This is the round side wall of a fire pit's lift-out bowl. Heights are from its own lower edge.

- The floor's upright edge, 422.7 mm outside diameter, stands inside the wall up to 8 mm.
- A band of 425.3 mm inside diameter surrounds the top, starting at 204 mm. The bowl hangs from it.
- Twelve hoods sit outside, one every 30 degrees, from 29.5 to 203.5 mm high. Each has a hollow 48 mm wide, open on one side, and needs a 14 mm strip of plain wall beside it for welding.
- Through the hoods at least 95 cm² of air must enter in total, all swirling the same way.
- Nothing may stand outside the drum; up to 15 mm inward is free.
- It carries about 200 N at 600 °C.
- The maker cannot press pieces over 1 m long.
- 20,000 a year.

A drum of 425 mm needs a strip 1.33 m long, over the press limit. So the laser slits a flat strip of 1 mm stainless 304, which is then rolled and butt welded. The seam stands midway between two air inlets.

Each inlet is a flap of the wall itself, slit on three sides in a 46 x 135 mm window and pushed inward by 11 degrees. It needs no extra piece or weld. The free end stands about 8 mm in and leaves a gap of about 7 x 132 mm; twelve give 110 cm². All flaps point the same way, which sets up the swirl.

The flaps are pushed in only after rolling, so the drum comes out round. Between windows 65 mm of plain wall remains, enough for the hoods' welded strips. The wall is 216 mm high and laps the floor by 8 mm and the band by 12 mm.

CAD program (FreeCAD, mm):

```python
"""Bowl wall. A round drum; each louvre is a flap of it, slit on three sides and pushed in."""

import FreeCAD as App
import Part
from FreeCAD import Vector
from math import cos, degrees, radians, sin

HEIGHT = 380
SHEET = 1
SEAT_DEPTH = 10
RIM_D = 488
RIM_H = 11
RIM_Z = HEIGHT - SEAT_DEPTH + RIM_H
BOWL_R, WALL_Z = 212.5, 125  # the wall's outer face, and its lower edge's height above the ground; here that edge lies on z = 0
LOUVRES, LOUVRE_L, LOUVRE_W, LOUVRE_Z = 12, 135, 46, 104  # the louvres' windows
LOUVRE_ANGLE, ROOT_R, SLIT = 11, 10, 1.5  # their flaps stand inward and swirl the air
SEAM = 0.2
WALL_R = BOWL_R - SHEET / 2
BAND_H, BAND_LAP = 51, 12  # height of the band round the wall's top, and its lap over the wall
BAND_Z = RIM_Z - SHEET - BAND_H
WALL_H = BAND_Z + BAND_LAP - WALL_Z

ORIGIN, Z_AXIS = Vector(0, 0, 0), Vector(0, 0, 1)


def hoop(radius, height):
    """A rolled strip of that outer radius, with its seam at +x."""
    seam = Part.makeBox(RIM_D, SEAM, height, Vector(0, -SEAM / 2, 0))
    return Part.makeCylinder(radius, height).cut(Part.makeCylinder(radius - SHEET, height)).cut(seam)


def polar(centre, radius, angle):
    """The point at that radius and angle (in radians) about a centre."""
    return centre + Vector(radius * cos(angle), radius * sin(angle), 0)


# the flap's root lies on +x
window_angle = degrees(LOUVRE_W / WALL_R)
window_base = Vector(0, 0, LOUVRE_Z - LOUVRE_L / 2)
window = Part.makeCylinder(WALL_R + SHEET, LOUVRE_L, window_base, Z_AXIS, window_angle)
window = window.cut(Part.makeCylinder(WALL_R - SHEET, LOUVRE_L, window_base))
window = window.rotated(ORIGIN, Z_AXIS, -window_angle)

root_r = ROOT_R + SHEET / 2
bend = -radians(LOUVRE_ANGLE)
tip = bend - (LOUVRE_W - SLIT + root_r * bend) / WALL_R
flap_z = LOUVRE_Z - LOUVRE_L / 2 + SLIT
root_c = Vector(WALL_R - root_r, 0, flap_z)
flap_c = polar(root_c, root_r - WALL_R, bend)

outer_root = Vector(BOWL_R, 0, flap_z)
outer_bend = polar(root_c, ROOT_R + SHEET, bend)
outer_tip = polar(flap_c, BOWL_R, tip)
inner_tip = polar(flap_c, BOWL_R - SHEET, tip)
inner_bend = polar(root_c, ROOT_R, bend)
inner_root = Vector(BOWL_R - SHEET, 0, flap_z)
outline = [
    Part.Arc(outer_root, polar(root_c, ROOT_R + SHEET, bend / 2), outer_bend),
    Part.Arc(outer_bend, polar(flap_c, BOWL_R, (bend + tip) / 2), outer_tip),
    Part.LineSegment(outer_tip, inner_tip),
    Part.Arc(inner_tip, polar(flap_c, BOWL_R - SHEET, (bend + tip) / 2), inner_bend),
    Part.Arc(inner_bend, polar(root_c, ROOT_R, bend / 2), inner_root),
    Part.LineSegment(inner_root, outer_root),
]
flap = Part.Face(Part.Wire([curve.toShape() for curve in outline])).extrude(Vector(0, 0, LOUVRE_L - 2 * SLIT))

wall = hoop(BOWL_R, WALL_H)
for i in range(LOUVRES):
    angle = (180 + 360 * i) / LOUVRES + window_angle / 2
    wall = wall.cut(window.rotated(ORIGIN, Z_AXIS, angle))
    wall = wall.fuse(flap.rotated(ORIGIN, Z_AXIS, angle))

result = wall.removeSplitter()
Part.show(result)
```
